A kitchen faucet is clamped to the sink deck from below. This part lies between the deck's underside and a steel washer.

- The deck has a 35 mm hole. Its underside may be stone, wood or pressed steel, and is seldom flat.
- A 33 mm threaded shank passes through the hole and through this part.
- The washer below is 58 mm across with a 34 mm hole, and 4 mm thick.
- Two screws, 23 mm either side of the axis, push the washer up with about 1,000 N each.
- It must spread that force, grip so that the faucet doesn't creep round, and not mark the deck.
- It lives in a damp cabinet for the life of the faucet.
- 40,000 a year.

The part has to give way to an uneven deck and still grip, so it is rubber: EPDM, which stands damp and age. A flat ring can be die cut from sheet, which needs only a cheap tool.

It takes the washer's outline, 58 mm outside and 34 mm inside, so no steel edge touches the deck. The hole passes the 33 mm shank with 0.5 mm to spare all round. Over a 35 mm deck hole the ring bears on π/4 × (58² − 35²) = 1,680 mm², so 2,000 N makes 1.2 MPa, a moderate pressure for rubber.

The sheet is 2 mm thick, enough to follow a rough underside. The web is 12 mm wide, six times the thickness, so it cuts cleanly and stays flat when handled.

CAD program (OpenSCAD, mm):

```openscad
// Deck gasket.

$fn = 96;

DECK_GASKET_T = 2;
WASHER_D = 58;
WASHER_BORE = 34;

linear_extrude(DECK_GASKET_T)
    difference() {
        circle(d = WASHER_D);
        circle(d = WASHER_BORE);
    }
```
